To tension a mower's rubber track, an M12 threaded rod pushes the front idler forward. Something has to pass that push to both sides of the wheel. All dimensions are from the axle's centre.

The idler is 140 in diameter and 42 wide. On each side its axle carries a sleeve of 28 diameter. The rod lies in the wheel's mid-plane, points at the axle and rises 15 degrees toward the rear. Its end stops 76 from the axle, and an M12 nut, 10.8 high, locks on each side of your piece.

The track wraps the front of the wheel. Its guide horns reach in to a radius of 50, between 22 and 36 from the mid-plane. Behind the wheel, the beam's top plate passes 55 above the axle.

In reverse the track pushes the axle back with up to 3.9 kN. The axle bolt, clamped to the beam's outer wall, shares that. Mud and water everywhere. Make 600 a year.

A U of flat bar, 45 × 5 in S235, straddles the wheel. It is bent first and drilled afterwards, so that both 28.5 mm eyes lie in line. Zinc plating protects it.

The legs stand 48 apart, 3 clear of the wheel on each side. The base's inner face is 90 from the axle, so the inner nut ends at 79, still clear of the 70 tread. Ahead of the axle the legs stop at 22; their corners reach a radius of 31 and pass well inside the horns. At 45 wide, the base's upper edge stays about 46 above the axle, under the beam.

The base is the weak section. The rod slopes, so 3.9 kN at the axle puts 3.9 / cos 15° = 4.0 kN on the fork. With the nut spreading the load, that bends the base by about 44 N m, and 31.5 × 5² / 6 = 131 mm³ beside the 13.5 mm hole gives some 340 MPa. Yield comes at about 2.8 kN in the rod, which holds 2.7 kN at the axle. The fork therefore sets the tension and carries ordinary pulls, while the axle's clamp must take at least 1.2 kN of the peak. That needs a test.

The model, in CadQuery:

```python
"""Adjuster fork. Straddles the idler, on the sleeves of its axle, which lies along x. From the axle's centre, z runs back and up along the rod."""

import cadquery as cq

SLEEVE_D = 28
ADJUSTER_D = 12
FORK_W, FORK_T, FORK_GAP, FORK_L, FORK_NOSE = 45, 5, 48, 90, 22
CLEAR = {3: 3.4, 4: 4.5, 5: 5.5, 6: 6.6, 8: 9, 10: 11, 12: 13.5}

inner, outer = FORK_GAP / 2, FORK_GAP / 2 + FORK_T
nose = cq.Workplane("XY", origin=(0, 0, -FORK_NOSE))

gap = (
    nose.box(2 * inner, FORK_W, FORK_NOSE + FORK_L, centered=(True, True, False))
    .edges("|Y and >Z")
    .fillet(FORK_T)
)
fork = (
    nose.box(2 * outer, FORK_W, FORK_NOSE + FORK_L + FORK_T, centered=(True, True, False))
    .edges("|Y and >Z")
    .fillet(2 * FORK_T)
    .cut(gap)
    .cut(cq.Workplane("YZ").circle((SLEEVE_D + 0.5) / 2).extrude(1.5 * outer, both=True))
    .faces(">Z")
    .workplane(origin=(0, 0, 0))
    .hole(CLEAR[ADJUSTER_D], 2 * FORK_T)
)

result = fork
```
